The turning base of a welding robot is driven by a servomotor through one pair of spur gears; design the small gear. Measure from the motor's mounting face. The shaft is 19 mm in diameter with a 6 mm key and an M6 thread in its end; its shoulder is at 4 mm and its end at 35 mm. The mating wheel has 84 teeth of module 1.5, hardened, and lies from 25 to 39 mm; the shafts are 81 mm apart. A bore of 44 mm surrounds the gear, and the next part starts at 43 mm. Peak torque is 7 N m in both directions, at up to 4,100 rpm in grease. Forty a year.

With module 1.5 and 81 mm between shafts, the two gears share 108 teeth, so this one has 24. Its tip diameter of 39 mm leaves 2.5 mm all round in the bore.

At 7 N m the tooth force is 7 / 0.018 = 390 N, roughly 55 MPa at the tooth's root, so wear matters more than strength. I use 16MnCr5, hobbed, case-hardened and ground, to match the wheel. The teeth are 16 mm wide against the wheel's 14, with the spare 2 mm toward the motor, so a wheel that sits slightly close to the motor still meshes over its full width.

A 31 mm hub runs up to the shaft's shoulder, making the gear 35 mm long. A screw and a 22 mm washer draw it against that shoulder. The washer lies in a 3.5 mm recess whose floor is 0.5 mm beyond the shaft's end, so it clamps the gear and not the shaft. About 3 mm of steel remain over the keyway.

CAD program (CadQuery, mm):

```python
"""J1 pinion. Its end away from the motor lies on z = 0, 39 mm from the motor's mounting face, and z points toward the motor."""

import math
import cadquery as cq

SLIP = 0.02  # play of a dowel, or of a keyed hub

# AC servomotor 200 V 750 W
MOTOR_PILOT_H, MOTOR_SHAFT, MOTOR_SHAFT_L, MOTOR_KEY = 3, 19, 35, 6
SHAFT_STEP = (4, 1)  # behind its end a shaft is so much thicker, up to so far past the pilot

J1_REDUCER_INPUT_Z = -26
J1_MODULE, J1_PINION_TEETH = 1.5, 24
BACKLASH = 0.1
TURRET_Z = 137  # the turret's underside, where the J1 reducer seats
J1_MOTOR_Z = 200


def half_tooth(module, teeth, radius, backlash=BACKLASH):
    """The angle from a 20 degree involute tooth's middle to its flank, at that radius."""
    involute = lambda a: math.tan(a) - a
    pitch = module * teeth / 2
    base = pitch * math.cos(math.radians(20))
    return (math.pi * module / 2 - backlash) / (2 * pitch) + involute(math.radians(20)) - involute(math.acos(min(base / radius, 1)))


J1_WHEEL_Z, J1_WHEEL_W = TURRET_Z - J1_REDUCER_INPUT_Z - 2, 14


def keyway(shaft, key):
    return key, shaft / 2 + 0.45 * key + 0.1


J1_END_WASHER = (22, 2, 6.6)
END_GAP = 0.5
J1_PINION_BORE = MOTOR_SHAFT + SLIP
J1_PINION_TIP = J1_MODULE * (J1_PINION_TEETH + 2)
J1_PINION_W = J1_WHEEL_W + 2
J1_PINION_L = J1_MOTOR_Z - MOTOR_PILOT_H - SHAFT_STEP[1] - J1_WHEEL_Z
J1_RECESS = J1_MOTOR_Z - MOTOR_SHAFT_L - J1_WHEEL_Z - END_GAP

# half section of the turned blank, as (diameter, z) corners
blank = [
    (J1_END_WASHER[0] + 1, 0),
    (J1_PINION_TIP, 0),
    (J1_PINION_TIP, J1_PINION_W),
    (31, J1_PINION_W),
    (31, J1_PINION_L - 0.5),
    (30, J1_PINION_L),
    (J1_PINION_BORE + 1, J1_PINION_L),
    (J1_PINION_BORE, J1_PINION_L - 0.5),
    (J1_PINION_BORE, J1_RECESS),
    (J1_END_WASHER[0] + 1, J1_RECESS),
]

pitch = J1_MODULE * J1_PINION_TEETH / 2
root, foot, tip = pitch - 1.25 * J1_MODULE, pitch - 0.92 * J1_MODULE, pitch + J1_MODULE
gap = lambda r: math.pi / J1_PINION_TEETH - half_tooth(J1_MODULE, J1_PINION_TEETH, r)
spot = lambda r, a: (r * math.cos(a), r * math.sin(a))
floor = max(gap(foot) - 0.3 * J1_MODULE / root, 0.08 * J1_MODULE / root)

# the space between two teeth
cutter = (
    cq.Workplane("XY", origin=(0, 0, -5))
    .moveTo(*spot(foot, -gap(foot)))
    .threePointArc(spot(pitch, -gap(pitch)), spot(tip + 0.2, -gap(tip + 0.2)))
    .lineTo(*spot(tip + 0.2, gap(tip + 0.2)))
    .threePointArc(spot(pitch, gap(pitch)), spot(foot, gap(foot)))
    .lineTo(*spot(root, floor))
    .lineTo(*spot(root, -floor))
    .close()
    .extrude(40)
    .val()
)
spaces = (
    cq.Workplane("XY")
    .polarArray(0, 180 / J1_PINION_TEETH, 360, J1_PINION_TEETH)
    .eachpoint(lambda loc: cutter.moved(loc))
)

key_width, key_depth = keyway(MOTOR_SHAFT, MOTOR_KEY)  # the depth is from the axis

result = (
    cq.Workplane("XZ")
    .polyline([(d / 2, z) for d, z in blank])
    .close()
    .revolve(360, (0, 0, 0), (0, 1, 0))
    .cut(spaces)
    .cut(cq.Workplane("XY").box(key_depth, key_width, 80, centered=(False, True, True)))
)
```
